Near the top of a vibrating bowl, parts up to 16 mm wide and 9 mm high leave the inner track and cross the bowl's rim to a track outside, and this fence steers them outward from behind. With angles anticlockwise about the bowl's axis and heights from its seat, the crossing's 2 mm floor runs from 260° to 333° and falls from 134.5 to 112 mm, slowly at first; the inner track's edge arrives at a radius of 165 mm, the wall on the far side of the lane swings from 190.5 to 231 mm, and at 333° the bowl's own wall, outside radius 193.5 mm, stands up again with a bare cut edge. Parts only rub along the fence, it is wiped with water, and 60 are needed a year.

Parts must be turned outward without a knock and must not catch on the cut edge of the bowl's wall. The fence is therefore one arc of 214 mm radius whose centre lies on the 260° line, 49 mm beyond the bowl's axis. It starts exactly along the track's inner edge, then drifts outward and ends just under 1 mm outside the bowl's wall, so parts slide past the edge. The lane beside it widens from 25 to about 37 mm, so the walls never close in on a part.

Its top starts level with the floor, which leaves no corner to hit, and rises steadily to 20 mm, over twice the height of the tallest part. Its lower edge follows the falling floor 2 mm down, the floor's full thickness, so the two can be welded edge to face.

I cut this wedge by laser from 2 mm 304 stainless and roll it to the single radius. Tumbling then takes the burr off its cut edges.

The part in CadQuery (millimetres):

```python
"""Crossover fence. Rises out of the crossover's inner edge, and leads the parts out over the band."""

from math import cos, radians, sin
import cadquery as cq

BAND_H = 177
RING_T = 12
FLOOR_T = 3
FLOOR_Z = RING_T + FLOOR_T
TRACK_R, TRACK_T, TRACK_PITCH, TRACK_START, SECTOR, SECTORS = 165, 2, 60, 260, 90, 8
JOINT_STEP = 0.5  # floors and walls step away from the parts at their joints
TRACK_Z = FLOOR_Z - JOINT_STEP - TRACK_T
TRACK_TOP = TRACK_Z + TRACK_T + TRACK_PITCH * SECTOR * SECTORS / 360
CROSS_END = 333
CROSS_DROP = 22.5
FLARE_FOOT = 231
FENCE_R, FENCE_END, FENCE_H = 214, 320.2, 20  # about its own centre; the crossover's fence ends on the band's edge, and just proud of it
FENCE_CENTRE = ((TRACK_R - FENCE_R) * cos(radians(TRACK_START)), (TRACK_R - FENCE_R) * sin(radians(TRACK_START)))


def polar(radius, angle):
    return radius * cos(radians(angle)), radius * sin(radians(angle))


def sector(inner, outer, start, end, centre=(0, 0)):
    """Part of a ring."""
    middle = (start + end) / 2
    return (
        cq.Workplane("XY", origin=(*centre, 0))
        .moveTo(*polar(inner, start))
        .threePointArc(polar(inner, middle), polar(inner, end))
        .lineTo(*polar(outer, end))
        .threePointArc(polar(outer, middle), polar(outer, start))
        .close()
    )


def spiral(start, end, section):
    """Sections for a loft round the bowl's axis; section(angle) gives the corners as (radius, height)."""
    steps = max(round((end - start) / 4), 3)
    angles = [start + (end - start) * k / steps for k in range(steps + 1)]
    return [cq.Wire.makePolygon([(*polar(r, angle), z) for r, z in section(angle)], close=True) for angle in angles]


def strip(inner, outer, low, high):
    return [(inner, low), (outer, low), (outer, high), (inner, high)]


def flare(angle):
    """How far the top turn has swung out over the band: 0 where it leaves, 1 at the flare's tip."""
    return ((angle - TRACK_START) / (CROSS_END - TRACK_START)) ** 2


def crossover_z(angle):
    return TRACK_TOP - CROSS_DROP * flare(angle)


def height(a):
    return strip(TRACK_R - 2 * TRACK_T, FLARE_FOOT, crossover_z(a) - TRACK_T, crossover_z(a) + FENCE_H * (a - TRACK_START) / (CROSS_END - TRACK_START))


envelope = cq.Solid.makeLoft(spiral(TRACK_START - 1, CROSS_END + 1, height))

result = (
    sector(FENCE_R - TRACK_T, FENCE_R, TRACK_START, FENCE_END, FENCE_CENTRE)
    .extrude(BAND_H)
    .intersect(cq.Workplane(obj=envelope))
)
```
